This gear wheel sits in the slow half of a servo's train, where a stalled output puts 52 N mm on it at a 4:1 reduction. It is driven by a steel pinion of seven teeth, module 0.3, 20 degrees, 2.91 mm over the tips and 1.62 mm at the root, with its axis 5.25 mm away. It must be fixed on another steel pinion, whose end is 2.83 mm across and carries the stubs of its teeth. There is 2.0 mm of height for it, between a fixed turret below and the output gear above, and the output's 2.6 mm journal stands 6.0 mm from its axis. It runs greased at 235 rpm; 200,000 are needed a year.

A 4:1 step from seven teeth means 28. The tooth force is about 13 N. On a 1.5 mm face that gives 13.3 / (1.5 × 0.3 × 0.25) = 118 MPa at the root, well under the 300 or so at which brass C360 yields; a 0.8 mm face would see 222. The 1.5 mm also fits the 2.0 mm of height.

Brass turns and hobs quickly and pairs well with steel pinions. The wheel is turned and reamed from bar, then hobbed.

The teeth are shifted inward by 0.6 module, to 8.68 mm over the tips. That leaves 5.25 − 4.34 − 0.81 = 0.10 mm to the pinion's root, and 0.36 mm to the output's journal. The 2.8 mm bore is a 0.03 mm press on the pinion's end, and a 0.1 mm chamfer on one side leads it in.

CAD program (CadQuery, mm):

```python
"""Third wheel."""

from math import acos, cos, pi, radians, sin, tan
import cadquery as cq

MODULE = 0.3
STAGES = [(7, 26, 0.4, -0.6), (7, 28, 0.45, -0.6), (7, 28, 0.45, -0.6), (9, 31, 0.25, -0.4)]  # the pinions are hobbed deep, to clear the wheels' tips
PRESSURE_ANGLE, BACKLASH = 20, [0.1, 0.09, 0.08, 0.07]  # of each mesh at its true centres, with room for the moulded seats' scatter
WHEEL_THINNING = [round(backlash + 2 * MODULE * (out + inward) * tan(radians(PRESSURE_ANGLE)), 3)
                  for backlash, (_, _, out, inward) in zip(BACKLASH, STAGES)]  # the share of the backlash that the shifts don't give
WHEEL_TIP_D = [8.1, 8.68, 8.68, 9.66]  # each stands 0.1 or more off its pinion's root
WHEEL_FACE = {1: 0.8, 2: 0.8, 3: 1.5}
WHEEL_BORE = {1: 2.3, 2: 2.3, 3: 2.8}
LEAD_IN = 0.1  # chamfer on gears and bores


def gear_outline(teeth, shift, tip_d, backlash=0.0):
    """An involute spur gear with round roots and a tooth on +x."""
    alpha = radians(PRESSURE_ANGLE)
    pitch_r = MODULE * teeth / 2
    base_r, tip_r, root_r = pitch_r * cos(alpha), tip_d / 2, pitch_r + MODULE * (shift - 1.25)
    thickness = MODULE * (pi / 2 + 2 * shift * tan(alpha)) - backlash

    def polar(r, turn):
        return r * cos(turn), r * sin(turn)

    def flank(r, side, tooth):
        roll = acos(min(base_r / r, 1))
        turn = 2 * pi * tooth / teeth + side * (thickness / (2 * pitch_r) + tan(alpha) - alpha - tan(roll) + roll)
        return polar(r, turn)

    radii = [base_r + (tip_r - base_r) * share for share in (0, 0.15, 0.4, 0.7, 1)]
    outline = cq.Workplane("XY").moveTo(*flank(base_r, -1, 0))
    for tooth in range(teeth):
        tip, root = (polar(r, 2 * pi * turn / teeth) for r, turn in ((tip_r, tooth), (root_r, tooth + 0.5)))
        outline = (
            outline
            .spline([flank(r, -1, tooth) for r in radii[1:]], includeCurrent=True)
            .threePointArc(tip, flank(tip_r, 1, tooth))
            .spline([flank(r, 1, tooth) for r in radii[-2::-1]], includeCurrent=True)
            .threePointArc(root, flank(base_r, -1, tooth + 1))
        )
    return outline.close()


number = 3

_, teeth, _, shift = STAGES[number - 1]
result = (
    gear_outline(teeth, shift, WHEEL_TIP_D[number - 1], WHEEL_THINNING[number - 1])
    .extrude(WHEEL_FACE[number])
    .faces(">Z").workplane(origin=(0, 0, 0))
    .hole(WHEEL_BORE[number])
    .faces(">Z").edges(cq.selectors.NearestToPointSelector((0, 0, WHEEL_FACE[number])))
    .chamfer(LEAD_IN)
)
```
